A thin cylindrical band, 336 mm inside and 87 mm high, stands on a flat ring at the front of a model telescope. It weighs about 0.5 kg. Three of these parts hold it down and centre it, 120 degrees apart.

Datum: the ring's top face and the common axis. The ring reaches inward to a radius of 142 mm and has a tapped M3 hole for each part at radius 153.9 mm. The band has a 3.4 mm hole for each, 15 mm above the ring. The band's screw is put in from outside. A hand can reach in through the open front, but the fitter should not have to hold a nut there. The parts go on the ring before the band, which is then lowered over them.

The telescope leans 40 degrees, indoors. Visitors can see in from the front. Three a year.

A flat ring and an upright wall call for an angle. It is a 10 mm wide strip of 3 mm stainless steel, laser-cut and bent once. To spare the fitter a nut, the upright is tapped M3: 3 mm of stainless gives six turns of thread, ample for a 0.5 kg band on three screws. It also needs no paint that the thread would scrape.

The upright is 21 mm high, with its thread 15 mm up. The foot is 20 mm long with a 3.4 mm hole 14 mm in from the outer face. With a 4 mm inside bend, that keeps the M3 head about 4 mm clear of the curve.

The foot ends at a radius of about 148 mm, still on the ring. The clip is set 0.1 mm inside the band at its middle, but its face is flat, and its edges at radius 167.97 mm clear the band by only 0.03 mm. So the foot's screws stay slack until the band is on: their holes let each clip move 0.2 mm inward, and the band slides down over it. They are tightened after the band's screws, through the open front.

CAD program (FreeCAD, mm):

```python
"""Band clip.

Z = 0 is the ring's top face. X points outward from the common axis, and X = 0 is the upright's outer face, 167.9 mm from that axis.
"""

import math
import FreeCAD as App
import Part
from FreeCAD import Vector

PITCH = {3: 0.5, 4: 0.7, 5: 0.8, 6: 1.0, 8: 1.25}
CLEAR = {3: 3.4, 3.5: 3.9, 4: 4.5, 5: 5.5, 6: 6.6, 8: 9.0, 10: 11.0}  # ISO 273 medium
BAND_SCREW_Z = 15
CLIP_W = 10
CLIP_T = 3
CLIP_BEND = 4
CLIP_FOOT = 20
CLIP_H = 21
CLIP_SCREW = 14
DOWN = Vector(0, 0, -1)
INWARD = Vector(-1, 0, 0)


def point(x, z):
    return Vector(x, -CLIP_W / 2, z)


def bend(r):
    """Returns the bend's arc of radius r, from the foot to the upright."""
    c = CLIP_BEND + CLIP_T
    d = r * math.sqrt(0.5)
    return Part.Arc(point(-c, c - r), point(-c + d, c - d), point(-c + r, c)).toShape()


outer = bend(CLIP_BEND + CLIP_T)
inner = bend(CLIP_BEND)
upright = Part.makePolygon([
    point(0, CLIP_BEND + CLIP_T),
    point(0, CLIP_H),
    point(-CLIP_T, CLIP_H),
    point(-CLIP_T, CLIP_BEND + CLIP_T),
])
foot = Part.makePolygon([
    point(-CLIP_BEND - CLIP_T, CLIP_T),
    point(-CLIP_FOOT, CLIP_T),
    point(-CLIP_FOOT, 0),
    point(-CLIP_BEND - CLIP_T, 0),
])
profile = Part.Wire([outer] + upright.Edges + [inner] + foot.Edges)
clip = Part.Face(profile).extrude(Vector(0, CLIP_W, 0))

clip_hole = Part.makeCylinder(CLEAR[3] / 2, CLIP_T + 0.5, Vector(-CLIP_SCREW, 0, CLIP_T), DOWN)
band_hole = Part.makeCylinder(3 / 2, CLIP_T + 2 * PITCH[3], Vector(0, 0, BAND_SCREW_Z), INWARD)

result = clip.cut(clip_hole).cut(band_hole)
Part.show(result)
```
